The control box of a welding carriage needs a top plate for its controls, 400 a year, worked in gloves by someone standing at its left. From the centre of the opening, the walls are at ±73.5 mm across and -34.7 at the front; at the back two lips stand at 34.7, and between ±61 it is open to 36.2. Rails below have M3 nuts at ±66.3, ±28. It holds two potentiometers (M7 bush, locating tab 7.8 mm off the axis, 300 degrees of turn, knobs 17 and 21 mm wide), two M12 toggle switches with boots 20.5 wide, a 16 mm stop button with a 21 mm rim, and a display with a 14 x 23 mm face, on two M3 posts 11.5 mm to either side and 12.5 in front of its centre. Expect dust and spatter.

A flat plate does the job, since the rails below stiffen it. It is laser-cut from 1.52 mm 5052, which anodises and doesn't rust where spatter scratches it. The outline stays 0.2 mm inside the walls, with a tongue that fills the opening between the rear lips.

The dials sit together on the left, nearest the operator. Their centres are 25.4 mm apart, so that the two rings of scale marks, 13.2 and 11.7 mm in radius, just miss each other. Each has 11 marks over 300 degrees, engraved 0.3 mm deep so they outlast wiping. A 3 mm hole beside each bush takes the tab that stops the potentiometer from turning.

The stop button is near the middle, at (18, 68), where its rim is over 14 mm from both toggles' boots. At (3, 82) it would be only 1.6 mm from the nearest boot, which is close for a gloved hand: one that goes for the button in a hurry could land on the toggle instead. The display shows through a window with 0.3 mm to spare on each side. Left open, it would let dust in round the display and spatter land on its face, so a clear polycarbonate label, 30 mm across and 34 mm from front to back, is stuck over it. Its posts are pressed into 4.2 mm holes, so no screws show there. The holes' centres are only 4.3 mm from the window's corners, where pressed M3 posts want about 6 mm, so a plug fills the window while they are pressed in; without it, the window's edge can bulge toward the display.

The model, in build123d:

```python
"""Panel, with its underside at z = 0 and its front toward -y. The centre of the opening is at x = 0, y = 72.24."""

from build123d import *

SHEET = 1.52
CLEAR = {3: 3.4, 4: 4.5, 5: 5.5, 6: 6.6, 8: 9.0}
LENGTH = 220
WIDTH = 150
BOX_Y = 36
BOX_D, BOX_LIP = LENGTH / 2 - SHEET - BOX_Y, 14  # return lips for the back
TOP_RAIL = (13, 7.2, 28)
BOX_MID_Y, RAIL_X = BOX_Y + BOX_D / 2, WIDTH / 2 - SHEET
STANDOFF = (4.2, 8)
PANEL_GAP = 0.2
CRATER_AT, SPEED_AT, DIRECTION_AT, ARC_AT, STOP_AT, DISPLAY_AT = (-49.5, 70), (-45, 95), (-17, 72), (45, 91), (18, 68), (45.5, 57.5)  # the stop button's rim is 14 clear of both toggle boots
DIAL_HOLE = 7.3
DIAL_TAB = 7.8
TOGGLE_HOLE = 12.2
BUTTON_HOLE = 16.2
WINDOW = (14.6, 23.6)  # plugged while the display's posts are pressed in, then covered by a clear label
DIALS = {CRATER_AT: (0, 11), SPEED_AT: (90, 9.5)}  # turn of the potentiometer, radius at which the ticks start
TICKS = 11
TICK_L = 2.2
DIAL_TURN = 300
DISPLAY_POSTS = [(-11.5, -12.5), (11.5, -12.5)]


def corners(x, y):
    return [(i * x, j * y) for i in (-1, 1) for j in (-1, 1)]


def patch(x, y, r=0, mode=Mode.ADD):
    with Locations((sum(x) / 2, sum(y) / 2)):
        if r:
            RectangleRounded(abs(x[1] - x[0]), abs(y[1] - y[0]), r, mode=mode)
        else:
            Rectangle(abs(x[1] - x[0]), abs(y[1] - y[0]), mode=mode)


PANEL_SCREWS = [(x, BOX_MID_Y + y) for x, y in corners(RAIL_X - TOP_RAIL[1], TOP_RAIL[2])]
STANDOFF_HOLES = [(DISPLAY_AT[0] + x, DISPLAY_AT[1] + y) for x, y in DISPLAY_POSTS]


def dial_ticks():
    """Start and end of each tick. The dials are read from the operator's side."""
    ways = [Vector(1, 0).rotate(Axis.Z, DIAL_TURN * (k / (TICKS - 1) - 0.5)) for k in range(TICKS)]
    return [(Vector(centre) + way * r, Vector(centre) + way * (r + TICK_L)) for centre, (_, r) in DIALS.items() for way in ways]


half, front, rear = RAIL_X - PANEL_GAP, BOX_Y + SHEET + PANEL_GAP, BOX_Y + BOX_D - PANEL_GAP
with BuildPart() as panel:
    with BuildSketch() as plan:
        patch((-half, half), (front, rear - SHEET), 2)
        patch((BOX_LIP + PANEL_GAP - WIDTH / 2, WIDTH / 2 - BOX_LIP - PANEL_GAP), (BOX_MID_Y, rear))
        tabs = [Vector(centre) + Vector(DIAL_TAB, 0).rotate(Axis.Z, turn) for centre, (turn, _) in DIALS.items()]
        for d, spots in ((CLEAR[3], PANEL_SCREWS), (DIAL_HOLE, DIALS), (3, tabs), (TOGGLE_HOLE, (DIRECTION_AT, ARC_AT)),
                         (BUTTON_HOLE, [STOP_AT]), (STANDOFF[0], STANDOFF_HOLES)):
            with Locations(*spots):
                Circle(d / 2, mode=Mode.SUBTRACT)
        with Locations(DISPLAY_AT):
            Rectangle(*WINDOW, mode=Mode.SUBTRACT)
    extrude(amount=SHEET)
    with BuildSketch(Plane.XY.offset(SHEET)):
        for a, b in dial_ticks():
            SlotCenterPoint((a + b) / 2, b, 0.2)
    extrude(amount=-0.3, mode=Mode.SUBTRACT)

result = panel.part
```
